The hub joins a bought ring gear to the tilting body of a robot's wrist and runs in the bearing between them, passing 36 N·m at peak in both directions. Measured along the tilt axis from the wrist centre, the iron body has a 25.04 mm recess with its floor at 22 mm and 7 mm of metal behind it; a seal sleeve bored 25 mm lies from 24 to 31 mm, a 6805 bearing (25 × 37 × 7 mm) from 31 to 38 mm, and the ring gear, bored 52 mm and 74 mm outside, ends at 54 mm with six M4 threads on a 63 mm circle and a 0.5 mm shim behind it. It works in oil inside an 80 mm bore closed at 64 mm, goes in from outside after the bearing is in place, and 1,500 are needed a year.

Everything goes in from outside, so the hub steps up in that direction: 25.008 mm through body, sleeve and bearing, 28 mm as the bearing's shoulder, a 51.97 mm pilot for the ring gear, and a 74 mm flange 3.5 mm thick. All of it is turned from C45 bar. The seal has its own sleeve, so the hub needs no hardening.

The joint to the body must fit inside 25 mm. Four M5 screws on a 16 mm circle, of class 12.9 at 10 kN each, hold 4 × 10 kN × 0.15 × 0.008 = 48 N·m by friction, against 36. They run through the whole hub, so their heads are reached from outside.

Because that margin is modest and the load reverses, two 5 mm dowels on a 17 mm circle back the screws up. Alone they would see 36 / 0.017 = 2.1 kN each, or 108 MPa in shear. About 1 mm of steel is left between dowel and screw holes, the hub's tightest spot.

CAD program (CadQuery, mm):

```python
"""Tilt hub. Joins the right ring gear to the iron tilt body.

Four M5 screws of class 12.9, at 10 kN each, hold 48 N m by friction against a peak of 36. The two dowels alone would bear that peak with 108 MPa in shear."""

import cadquery as cq

LEAD_IN = 0.5
BEARING_FIT = 0.008  # k5 journals
SHIM = 0.5  # nominal; each is picked at assembly
CLEARANCE = {4: 4.5, 5: 5.5}
BEARINGS = {  # bore, outside, width
    "6805": (25, 37, 7)}
CHEEK_FLOOR = 38
RING_GEAR, HUB_FACE = (52, 74, 44, 54), 58  # bore, outside, from, to
TILT_HALF = 24
TILT_DOWEL, TILT_SCREW_SEAT = (5, 12), 55


def disc(d, z0, z1):
    """A step of the hub, with its lower edge chamfered."""
    return cq.Workplane("XY", origin=(0, 0, z0)).circle(d / 2).extrude(z1 - z0).faces("<Z").edges().chamfer(LEAD_IN)


journal = disc(BEARINGS["6805"][0] + BEARING_FIT, TILT_HALF - 2, CHEEK_FLOOR)
neck = disc(28, CHEEK_FLOOR, RING_GEAR[3] - 2)
spigot = disc(RING_GEAR[0] - 0.03, RING_GEAR[3] - 2, RING_GEAR[3] + SHIM)
flange = disc(RING_GEAR[1], RING_GEAR[3] + SHIM, HUB_FACE).faces(">Z").edges().chamfer(LEAD_IN)
hub = journal.union(neck).union(spigot).union(flange)

# ring gear screws
hub = (
    hub.faces(">Z").workplane()
    .polarArray(63 / 2, 0, 360, 6)
    .hole(CLEARANCE[4])
)

# tilt body screws
hub = (
    hub.faces(">Z").workplane()
    .polarArray(16 / 2, 45, 360, 4)
    .cboreHole(CLEARANCE[5], 9.5, HUB_FACE - TILT_SCREW_SEAT)
)

# dowels
dowels = (
    cq.Workplane("XY", origin=(0, 0, TILT_HALF - 2))
    .polarArray(17 / 2, 90, 360, 2)
    .circle(TILT_DOWEL[0] / 2)
    .extrude(TILT_DOWEL[1] / 2 + 0.5)
)
hub = hub.cut(dowels)
result = hub.faces("<Z").edges(cq.selectors.RadiusNthSelector(0)).chamfer(0.3)
```
